In a toy's gearbox this compound gear turns at about 775 rpm on a fixed 2 mm steel pin and passes on up to 0.014 N m. Positions are along the pin from the gearbox's middle plane. It is driven by a 10-tooth pinion, 10.1 mm above, at 1 to 5 mm, and drives a 30-tooth wheel, 10.1 mm below, at −1 to 1.5 mm; each mesh reduces 3:1, with module 0.5, 20 degree teeth, pinions shifted by +0.35 and wheels by −0.35. End stops are a 4.2 mm boss round the pin at −2.15 mm and, at 4.65 mm, a 2.6 mm post centred 2.6 mm below the pin's axis. Another wheel turns just beyond 5 mm, and a spacer below limits the radius to 8.1 mm. Greased, no seals, 100,000 a year.

The two meshes call for a 30-tooth wheel and a 10-tooth pinion in one piece. Acetal runs on a steel pin with a little grease and moulds small teeth well.

The pinion runs from −2 to 2 mm, so it overlaps its mate's 2.5 mm width at both ends. The tooth load is 14 N mm / 2.5 mm = 5.6 N, about 16 MPa at the root. The positive shift thickens the ten teeth at the root, reduces undercut and leaves 1 mm of plastic between root and bore. The wheel, from 2 to 4.5 mm, has a tip radius of 7.8 mm and clears the spacer.

The bore is 2.1 mm. An annular recess, 1 mm deep, thins the wheel's web to 1.5 mm and leaves a hub ring 4.6 mm across. This ring, not the web, runs on the offset post. The total length of 6.5 mm gives 0.3 mm of end play between the stops.

The part in build123d (millimetres):

```python
"""Second gear."""

import math
from build123d import *

BOSS_DRAFT = 0.6
MODULE, SHIFT, BACKLASH = 0.5, 0.35, 0.06
STAGES = [(12, 40), (10, 30), (10, 30), (8, 32)]  # pinion and wheel, from the crank up to the motor
GEAR_X = {1: (-6, -1, 1.5), 2: (-2, 2, 4.5), 3: (1, 5, 7.5)}  # by shaft: end of the pinion, both faces of the wheel
PIN_D = 2
UP = (Plane.XY, 1)


def tan(angle):
    return math.tan(math.radians(angle))


def polar(radius, angle, about=(0, 0)):
    return about[0] + radius * math.cos(math.radians(angle)), about[1] + radius * math.sin(math.radians(angle))


def spot(half, u, v, h):
    return half[0].from_local_coords((u, v, half[1] * h))


def pull(half):
    return half[0].z_dir * half[1]


def turned(half, at, profile, curve=()):
    """Revolved about the pull through a profile of (radius, height) that starts and ends on the axis; curve: the first and last point of a smooth stretch."""
    points = [spot(half, at[0] + r, at[1], h) for r, h in profile]
    return Solid.revolve(Face(chain(points, curve)), 360, Axis(spot(half, *at, 0), pull(half)))


def chain(points, curve=()):
    if not curve:
        return Wire.make_polygon(points)
    rest = points[curve[1]:] + points[:curve[0] + 1]
    return Wire([Edge.make_spline(points[curve[0]:curve[1] + 1]), *(Edge.make_line(a, b) for a, b in zip(rest, rest[1:]))])


def peg(half, at, d, h0, h1, draft=BOSS_DRAFT):
    """A round pin of diameter d at h0 that narrows toward h1; a negative draft widens it."""
    return turned(half, at, [(0, h0), (d / 2, h0), (d / 2 - abs(h1 - h0) * tan(draft), h1), (0, h1)])


def drill(half, at, d, h0, h1):
    return peg(half, at, d, h0, h1, 0)


def gear_outline(teeth, shift, phase):
    """Involute teeth of 20 degrees with the middle of one at phase."""
    pitch = MODULE * teeth / 2
    base, tip, root = pitch * math.cos(math.radians(20)), pitch + MODULE * (1 + shift), pitch - MODULE * (1.25 - shift)
    involute = lambda r: math.tan(a := math.acos(min(base / r, 1))) - a
    thick = MODULE * (math.pi / 2 + 2 * shift * tan(20)) - BACKLASH
    wide = lambda r: math.degrees(thick / 2 / pitch + involute(pitch) - involute(r))
    low, edges = max(base, root), []
    for k in range(teeth):
        at = lambda r, side, step=k: polar(r, phase + step * 360 / teeth + side * wide(r))
        edges += [Edge.make_three_point_arc(at(low, side), at((low + tip) / 2, side), at(tip, side)) for side in (-1, 1)]
        edges += [Edge.make_line(at(tip, -1), at(tip, 1)), Edge.make_line(at(root, 1), at(root, -1, k + 1))]
        edges += [Edge.make_line(at(root, side), at(low, side)) for side in (-1, 1) if low > root]
    return Face(Wire(edges))


def pinion_teeth(stage, z0, z1):
    return Solid.extrude(gear_outline(STAGES[stage][0], SHIFT, -90), (0, 0, z1 - z0)).moved(Pos(0, 0, z0))


def wheel_teeth(stage, z0, z1):
    teeth = STAGES[stage][1]
    return Solid.extrude(gear_outline(teeth, -SHIFT, 90 + 180 / teeth), (0, 0, z1 - z0)).moved(Pos(0, 0, z0))


shaft = 2

end, face, back = GEAR_X[shaft]
with BuildPart() as gear:
    add([pinion_teeth(shaft - 1, end, face), wheel_teeth(shaft, face, back)])
    if shaft == 1:
        add(drill(UP, (0, 0), 3.9, back, GEAR_X[2][2] + 0.3))  # spacer
    with BuildSketch(Plane.XY.offset(back)):  # web
        Circle(5.5)
        Circle(2.3, mode=Mode.SUBTRACT)
    extrude(amount=-1, mode=Mode.SUBTRACT)
    Cylinder((PIN_D + 0.1) / 2, 30, mode=Mode.SUBTRACT)

result = gear.part
```
